- Soft pad between a child's calf and the back of a hard plastic cuff on a walking robot.
- The cuff's back has a flat about 32 mm wide. On both sides the wall turns forward by 45°, and other pads lie there.
- The cuff is about 73 mm high at this place. Its upper and lower edges must not touch the leg.
- There are about 12 mm between cuff and calf at the cuff's middle setting. The cuff can be slid 8 mm forward or back from there.
- The leg presses on it with up to 45 N at each step.
- It lies against bare skin or thin trousers for an hour, and comes off for washing.
- Annual need: 120.

The pad covers the flat and no more: 29 mm wide, so that it doesn't ride up on the slanted walls beside it. It is 84 mm high, about 5 mm more than the cuff at each end, so the leg meets foam before it meets a hard edge.

The calf first meets the flat of the rounded front, about 12 × 67 mm, on which 45 N give about 57 kPa. Once the foam is pressed in by 3 mm, the leg bears on about 25 × 73 mm, and the mean falls to about 25 kPa. Soft upholstery foam yields by 40% at about 4 kPa and would be squeezed flat, so the pad needs a firm closed-cell foam that yields by a quarter at about 30 kPa.

The thickness of 12 mm fills the gap at the middle setting. The tape behind the pad takes 2 to 3 mm more, for which the cuff is slid back.

The foam is pressed together with its cloth face in a two-part tool. This gives a flat back, which can take hook and loop tape for washing, and a front without seams against the skin. The sides lean in by 3° to leave the tool. The front edge is rounded with 8.4 mm and the corners with 10 mm, so no ridge prints into the calf.

The part in FreeCAD (millimetres):

```python
"""Cuff cushion. Cloth-faced foam, pressed with a flat back and a round edge."""

import math
import FreeCAD as App
import Part
from FreeCAD import Vector

CUFF_H = 84
CUSHION_T = 12


def outline(x, y, r, z):
    """A rectangle from (-x, -y) to (x, y) with corner radius r, at height z."""
    k = r * (1 - math.sqrt(0.5))
    return Part.Wire([
        Part.makeLine(Vector(-x + r, -y, z), Vector(x - r, -y, z)),
        Part.Arc(Vector(x - r, -y, z), Vector(x - k, -y + k, z), Vector(x, -y + r, z)).toShape(),
        Part.makeLine(Vector(x, -y + r, z), Vector(x, y - r, z)),
        Part.Arc(Vector(x, y - r, z), Vector(x - k, y - k, z), Vector(x - r, y, z)).toShape(),
        Part.makeLine(Vector(x - r, y, z), Vector(-x + r, y, z)),
        Part.Arc(Vector(-x + r, y, z), Vector(-x + k, y - k, z), Vector(-x, y - r, z)).toShape(),
        Part.makeLine(Vector(-x, y - r, z), Vector(-x, -y + r, z)),
        Part.Arc(Vector(-x, -y + r, z), Vector(-x + k, -y + k, z), Vector(-x + r, -y, z)).toShape(),
    ])


h = CUFF_H / 2
t = CUSHION_T
inset = t * math.tan(math.radians(3))

part = Part.makeLoft([outline(14.5, h, 10, 0),
                      outline(14.5 - inset, h - inset, 10 - inset, t)], True, True)
top_edges = [e for e in part.Edges if e.CenterOfMass.z > t - 0.01]
result = part.makeFillet(0.7 * t, top_edges)

Part.show(result)
```
